Water leaves this dispenser through a soft 5 mm tube, and the part wanted here guides it over the cup. The datum is the point midway between two posts on which the part rests. Their mid-planes are 31.25 mm to each side; each has a flat top edge 20 long and 2.5 thick, with a central tab 10 long that stands up 2.3, and takes a 2.3 × 6 mm screw from above with a 4.8 mm head. The tube must come up 17 behind the datum and go down 57.5 ahead of it. A child may push down on the spout with 5 N. It gets wet now and then, and 20,000 are made a year.

Two supports to the sides and two tube holes fore and aft make a cross: a bar of 26 × 71 mm over the posts, and an arm 24 mm wide and 87.5 long. A full rectangle would add wood that carries nothing. It is laser cut from 2.5 mm plywood, just thicker than the tabs are high, so the screws clamp it.

The spout overhangs the posts' flat top edges by 47.5 mm. The 5 N push bends the arm most where its 24 mm width begins, 39.5 mm from the spout: 198 N mm over 25 mm³ is 7.9 MPa. That holds only with the plywood's face grain along the arm, and the cutting order must say so: with the grain across, the middle one of three equal plies bears the bending alone, 198 N mm over 2.8 mm³ or 71 MPa, and basswood breaks at about 60. The screws, 10 mm behind the front ends of those edges, share 24 N, against some 50 N each.

Radii of 5 mm in the inner corners keep cracks from starting there. The holes are 5.2 mm, so the tube slides through by hand. The slots, 10.2 × 2.6 mm, leave 2.95 mm of wood outside.

The part in FreeCAD (millimetres):

```python
"""Top plate, its underside on z = 0. The brief's datum, midway between the posts, is at x = TOWER_X, y = 0; the spout lies toward -x."""

import FreeCAD as App
import Part
from FreeCAD import Vector

PLY = 2.5
SLOT_PLAY = 0.1  # over the sheet, which is sorted by thickness: a snug push fit
TAB = 10
TAB_PLAY = 0.2  # along a slot, where both faces are cut
TOWER_X = 35.5
TOWER_GAP = 60
UPRIGHT_Y = (TOWER_GAP + PLY) / 2
BAR_L, BAR_W, BAR_R = 71, 26, 3
ARM_W, ARM_FRONT, ARM_REAR, ARM_R = 24, -28, 59.5, 4
ARM_ROOT_R = 5
NOZZLE_X, RISER_X = -22, 52.5
TUBE_HOLE = 5.2


def slot(width):
    """The slot along x that takes a tab of that width."""
    length, gap = width + TAB_PLAY, PLY + SLOT_PLAY
    return Part.makeBox(length, gap, PLY, Vector(-length / 2, -gap / 2, 0))


def rounded_plate(length, width, radius, corner):
    """A sheet-thick rectangle with rounded corners, from its low corner."""
    box = Part.makeBox(length, width, PLY, corner)
    return box.makeFillet(radius, [e for e in box.Edges if e.BoundBox.ZLength > PLY / 2])


bar = rounded_plate(BAR_W, BAR_L, BAR_R, Vector(TOWER_X - BAR_W / 2, -BAR_L / 2, 0))
arm = rounded_plate(ARM_REAR - ARM_FRONT, ARM_W, ARM_R, Vector(ARM_FRONT, -ARM_W / 2, 0))
plate = bar.fuse(arm).removeSplitter()

roots = [
    e for e in plate.Edges
    if abs(abs(e.CenterOfMass.y) - ARM_W / 2) < 0.01
    and abs(abs(e.CenterOfMass.x - TOWER_X) - BAR_W / 2) < 0.01
]
plate = plate.makeFillet(ARM_ROOT_R, roots)

cuts = [slot(TAB).translated(Vector(TOWER_X, y, 0)) for y in (-UPRIGHT_Y, UPRIGHT_Y)]
cuts += [Part.makeCylinder(TUBE_HOLE / 2, PLY, Vector(x, 0, 0)) for x in (NOZZLE_X, RISER_X)]

result = plate.cut(cuts)
Part.show(result)
```
